- **Job:** the leg beside the gearmotor in the frame of a rotary indexing table. It carries 17.9 kN.
- **Datum:** the table's axis; angles run anticlockwise from +x. The camshaft lies parallel to y.
- **Rings:** flat, Ø1,135 outside and Ø780 inside, with 490 mm between them. The upper one is cut off along x = -310 on this side.
- **Gearmotor:** it hangs at x = -432, y = -278, Ø145. Its mounting plate reaches x = -305 and starts at y = -208. Motor and plate must draw off together by 160 mm toward -y.
- **Levelling mount:** an M12 stud and nut at x = -343, y = -343 on the lower ring, turned with a hexagon key and a spanner.
- **Upper ring's screw:** an M12 thread at 240° on a 555 mm radius.
- **Centre:** a 500 mm column passes through.
- **Surroundings:** indoors.
- **Quantity:** 60 a year.

The gearmotor takes the place where a leg at 225° would stand, and it must slide out along the camshaft. So this leg moves round to 245°, and one flange of its channel is opened out until it runs parallel to the shaft.

That flange has its outer face on x = -300. The motor's mounting plate passes it with 5 mm to spare along the whole 160 mm, and the levelling stud's axis lies 43 mm away, which leaves room for a spanner. The flange ends at y = -271, on a radius of 400 mm. This keeps 10 mm of ring for the weld, as does the cut edge of the upper ring.

The web stands square to 245° with its outer face 531 mm out, 16 mm clear of the M12 thread. The second flange is bent at 90° and is 100 mm deep.

The leg is 6 mm S235, laser cut, bent twice and welded in. Its section is about 2,340 mm², so 17.9 kN gives only 8 N/mm².

The part in FreeCAD (millimetres):

```python
"""Drive leg, standing on z = 0. Here x points outward at the brief's 245 degrees, and the table's axis is at x = -531, y = 0."""

import math

import FreeCAD as App
import Part
from FreeCAD import Vector

LEG_H = 490
LEG_DEPTH = 100
LEG_T, LEG_BEND = 6, 8  # sheet and inside radius
DRIVE_LEG_ANGLE, DRIVE_LEG_R = 245, 531
DRIVE_LEG_SIDE = 47  # from that radius to the outside of the square flange
DRIVE_LEG_TIP = 271  # along the camshaft, to the end of the opened flange
CHORD_X = 300


def polar(radius, angle):
    return radius * math.cos(math.radians(angle)), radius * math.sin(math.radians(angle))


def folded(points, thickness, radius):
    """The section of a folded sheet about its middle line; radius is the inside one."""
    points = [Vector(x, y, 0) for x, y in points]
    directions = [(b - a).normalize() for a, b in zip(points, points[1:])]
    middle = radius + thickness / 2

    # points of the middle line with their directions: both ends, and start, middle and end of each bend
    stations = [(points[0], directions[0])]
    for corner, u, v in zip(points[1:-1], directions, directions[1:]):
        half = u.getAngle(v) / 2
        setback = middle * math.tan(half)
        inward = (v - u).normalize()
        stations += [
            (corner - u * setback, u),
            (corner + inward * (middle / math.cos(half) - middle), (u + v).normalize()),
            (corner + v * setback, v),
        ]
    stations.append((points[-1], directions[-1]))

    # along the right side, then back along the left
    right = [p + Vector(d.y, -d.x, 0) * (thickness / 2) for p, d in stations]
    left = [p + Vector(-d.y, d.x, 0) * (thickness / 2) for p, d in stations]
    left.reverse()
    edges = []
    for side, following in ((right, left), (left, right)):
        for i in range(0, len(side) - 1, 3):
            edges.append(Part.LineSegment(side[i], side[i + 1]).toShape())
            if i + 3 < len(side):
                edges.append(Part.Arc(side[i + 1], side[i + 2], side[i + 3]).toShape())
        edges.append(Part.LineSegment(side[-1], following[0]).toShape())
    return Part.Face(Part.Wire(edges))


def drive_leg_line():
    """A channel with one flange opened out, parallel to the camshaft; the outside of its web lies on x = 0."""
    web, side, flange_x = -LEG_T / 2, DRIVE_LEG_SIDE - LEG_T / 2, -CHORD_X + LEG_T / 2
    cos, sin = polar(1, DRIVE_LEG_ANGLE)
    tip = (flange_x * cos - DRIVE_LEG_TIP * sin - DRIVE_LEG_R, -flange_x * sin - DRIVE_LEG_TIP * cos)
    corner = (web, ((DRIVE_LEG_R + web) * cos - flange_x) / sin)
    return [tip, corner, (web, side), (-LEG_DEPTH, side)]


leg = folded(drive_leg_line(), LEG_T, LEG_BEND).extrude(Vector(0, 0, LEG_H))

result = leg
Part.show(result)
```
